This plate stands across one end of an underwater vehicle's spine and carries the end hinges of its two side frames. Count from the hull axis, x across and z up.

- Two steel spine tubes, 25.4 mm, pass through at x ±51, z −102, and are joined to it rigidly.
- The hinge screws have an 8 mm shoulder at x ±76, z −82. The shoulder reaches 4.65 mm into the plate, and a 12.5 mm spring washer presses on the far face.
- This plate and its twin, 811 mm away, set the hinge lines, so play at the shoulder must stay within 0.2 mm.
- A hull flange of 178 mm diameter slides past along the axis.

Lifting the vehicle puts 88 N on each hinge; allow 200 N for snatch. It works in fresh and salt water, and the spine carries a sacrificial anode. We need two a year.

The plate has to join two steel tubes and hold two hinge holes true, so I make it of mild steel that welds to them. It is laser-cut from 6.35 mm plate. That is 1.7 mm more than the shoulder's reach, so the spring washer presses on the plate and not on the shoulder's end.

The tube holes are 25.7 mm, which lets the tubes slide in for welding. The hinge holes are drilled to 8.1 mm before welding, for 0.1 mm of play; a rod through both plates can then line them up in the jig. At 200 N the pressure under the shoulder is 200 / (8 × 4.65) = 5.4 MPa.

The top edge dips to z −91 in the middle, 2 mm clear of the flange. Three triangular windows between the tubes leave a truss of bars about 4 mm wide at top and bottom. Paint protects the steel after welding, except in the hinge holes. These are plugged while the plate is painted, because a coat of 0.05 mm would take up all their play; grease and the spine's anode guard the bare steel there.

The model, in CadQuery:

```python
"""End cross plate. The origin lies on the hull axis, at mid-thickness; here x runs across, y up and z along the vehicle."""

import cadquery as cq

PLATE = 6.35
SPINE_D = 25.4
SPINE_X = 51
SPINE_Z = -102
PIVOT = (76, -82)
PIVOT_HOLE = 8.1
CROSS_EDGE = [(32, -113, 5), (40, -120, 12), (62, -120, 12), (89, -87, 9), (85, -70, 7), (66, -70, 4), (45, -82, 10), (22, -91, 30)]
CROSS_WINDOW = [(34, -95, 1.5), (6, -95, 1), (34, -108, 1.5)]
CROSS_EYE = [(-27, -109, 1), (27, -109, 1), (0, -96.5, 3)]


def outline(corners):
    """A flat face through corners (x, y, radius)."""
    points = [corner[:2] for corner in corners]
    face = cq.Sketch().polygon(points + points[:1])
    for x, y, radius in corners:
        face = face.vertices(cq.selectors.NearestToPointSelector((x, y, 0))).fillet(radius).reset()
    return face


def flipped(corners):
    return [(-x, *rest) for x, *rest in reversed(corners)]


def both_sides(corners):
    return corners + flipped(corners)


SPINE_TUBES = [(-SPINE_X, SPINE_Z), (SPINE_X, SPINE_Z)]
PIVOTS = both_sides([PIVOT])

plate = cq.Workplane("XY").placeSketch(outline(both_sides(CROSS_EDGE))).extrude(PLATE / 2, both=True)
for corners in (CROSS_WINDOW, flipped(CROSS_WINDOW), CROSS_EYE):
    plate = plate.cut(cq.Workplane("XY").placeSketch(outline(corners)).extrude(PLATE / 2, both=True))

result = (
    plate.faces(">Z")
    .workplane(origin=(0, 0, 0))
    .pushPoints(SPINE_TUBES)
    .hole(SPINE_D + 0.3)
    .pushPoints(PIVOTS)
    .hole(PIVOT_HOLE)
)
```
